Our interferometer measures to a small glass ball that rides on the customer's moving part. You're designing what holds the ball. The ball is 8 mm across, mirrored on its rear half, and gets bonded in. Its centre must lie 11.3 mm in front of the mounting face. The mount is an M3 stud, 4 mm long, standing on a flat surface; it must never touch the glass. A protective ring 15 mm across screws on from the front over an M13 x 0.5 thread. It seats 9.5 mm from the mounting face and has 3 mm of thread. Light comes in from the front only. The part travels at up to 500 mm/s, so keep it light. It sees room air and the odd wipe with isopropanol, and we need 200 a year.

The ball needs a repeatable seat and a closed floor between it and the stud. The seat comes from plain drilling on the lathe; the floor also needs a flat-bottomed hole for the M3 thread. An 8.1 mm hole takes the ball with a thin bond line, and the 118 degree cone that the drill leaves is the seat: the ball rests on a full circle, centred, at 11.3 mm.

The cone's tip ends 6.63 mm from the mounting face. The M3 thread is 5 mm deep and its 2.5 mm hole ends flat at 5.75 mm, so a 4 mm stud has room and nearly 0.9 mm of metal stays under the ball. Finish that hole with a flat-bottomed drill and thread it with a bottoming tap: an ordinary drill at full width to 5.75 mm would run its point on to 6.5 mm and leave only 0.13 mm.

The body is 15 mm across, flush with the ring, and 9.5 mm long to the shoulder. The spigot adds 3 mm, with a 1 mm relief so that the ring seats fully; its wall is still 2.1 mm at the relief. I use 6061 for low mass, anodised clear.

CAD program (build123d, mm):

```python
"""Reflector body."""

from math import radians, sqrt, tan
from build123d import *

COARSE = {2: 0.4, 3: 0.5, 4: 0.7, 5: 0.8}  # ISO metric pitches
POINT = tan(radians(31))  # depth of a 118 degree drill point for each mm of radius
BREAK = 0.3
GLASS_BALL = 8
REFLECTOR_D = 15
BODY_L = 9.5
CAP_THREAD = 13
CAP_PITCH = 0.5
SPIGOT_L = 3
MOUNT_THREAD, MOUNT_DEPTH, MOUNT_DRILL_DEPTH = 3, 5, 5.75  # blind M3 for the stud on the moving part
GLASS_BALL_Z = 11.3
CUP_D = GLASS_BALL + 0.1  # the ball lies in the drill's cone
CUP_APEX = GLASS_BALL_Z - GLASS_BALL / 2 * sqrt(1 + POINT**2)
CUP_FLOOR = CUP_APEX + CUP_D / 2 * POINT


def half_section(*corners):
    """Radius and height of each corner of a turned piece."""
    with BuildSketch(Plane.XZ) as section:
        Polygon(*corners, align=None)
    return section.sketch


def thread_root(d, pitch):
    """Diameter of a male thread's relief and of its chamfered tip."""
    return d - 1.4 * pitch


def threaded_end(d, pitch, shoulder, tip, relief):
    """Corners from a shoulder through the relief and along a male thread to its tip."""
    way, root = (1 if tip > shoulder else -1), thread_root(d, pitch) / 2
    start = shoulder + way * relief
    return (root, shoulder), (root, start), (d / 2, start), (d / 2, tip - way * (d / 2 - root)), (root, tip)


r, end = REFLECTOR_D / 2, BODY_L + SPIGOT_L
spigot = threaded_end(CAP_THREAD, CAP_PITCH, BODY_L, end, 2 * CAP_PITCH)
with BuildPart() as body:
    revolve(half_section((0, 0), (r - BREAK, 0), (r, BREAK), (r, BODY_L), *spigot,
                         (CUP_D / 2, end), (CUP_D / 2, CUP_FLOOR), (0, CUP_APEX)), Axis.Z)
    Hole((MOUNT_THREAD - COARSE[MOUNT_THREAD]) / 2, MOUNT_DRILL_DEPTH)
    Hole(MOUNT_THREAD / 2, MOUNT_DEPTH)

result = body.part
```
